Each wheel of a 283 kg outdoor robot has a steel mudguard, which must be held from a pad on the robot's side wall. Design the piece between them. 400 are needed a year.

Heights are from the top of the mudguard's crown, distances from the pad's face.
- The mudguard is 3 mm steel. Its crown is flat for 60 mm along the robot and reaches from 24 to 122 mm out.
- The pad has two M6 threads, 30 apart and 17 up, centred on the crown. It ends 26 up.
- The tyre can rise to within 5 mm of the crown's underside.
- A hand may rest on the middle of the outer edge with 250 N.
- Mud, stones and hosing are daily fare.

The tyre leaves no room below, so the bracket lies on top of the crown and turns up against the pad. That makes it a plain angle: laser-cut from 4 mm plate, bent once, drilled and tumbled.

The hand's load bends it most at the turn: 250 × 122 = 30.5 N m on a section 58 × 4, which is 197 MPa. S235 would leave little in hand, so it is S355.

The flat leg runs 110 mm out, 12 short of the mudguard's edge, so that most of the crown is backed. Its 58 mm width stays on the 60 mm flat, with an edge on each side for the weld. The upright leg is 25 high. This leaves the two 6.6 mm holes clear of the bend, so that the screw heads sit flat. Powder can't reach between bracket and mudguard, but water can, so the weld runs all round the lap, across both its ends too. The two are then powder coated as one.

CAD program (CadQuery, mm):

```python
"""Fender bracket. X along the robot from the crown's middle, Y up from the crown's underside, 3 below the brief's datum, Z out from the pad's face. It lies on the crown, clear of the tyre."""

import cadquery as cq

CLEAR = {3: 3.4, 4: 4.5, 5: 5.5, 6: 6.6, 8: 9, 10: 11}
BOX_W = 410
SIDE_X = BOX_W / 2
PAD_T = 15
FENDER_X0 = 244
FENDER_W = 98
FENDER_Z = 302
FENDER_T = 3
FENDER_CROWN = 60
BRACKET_T, FENDER_SCREW_Y, FENDER_SCREW_Z = 4, 15, 322

top = FENDER_X0 + FENDER_W - SIDE_X - PAD_T - 12
inner = FENDER_T + BRACKET_T
bend = 2 * BRACKET_T  # the outside radius; the inside one is one thickness

part = (
    cq.Workplane("YZ")
    .moveTo(FENDER_T, top)
    .lineTo(FENDER_T, bend)
    .tangentArcPoint((FENDER_T + bend, 0), relative=False)
    .lineTo(28, 0)
    .lineTo(28, BRACKET_T)
    .lineTo(FENDER_T + bend, BRACKET_T)
    .tangentArcPoint((inner, bend), relative=False)
    .lineTo(inner, top)
    .close()
    .extrude(FENDER_CROWN / 2 - 1, both=True)
)

part = (
    part.copyWorkplane(cq.Workplane("XY", origin=(0, 0, BRACKET_T)))
    .pushPoints([(s * FENDER_SCREW_Y, FENDER_SCREW_Z - FENDER_Z) for s in (-1, 1)])
    .hole(CLEAR[6], BRACKET_T)
)

result = part
```
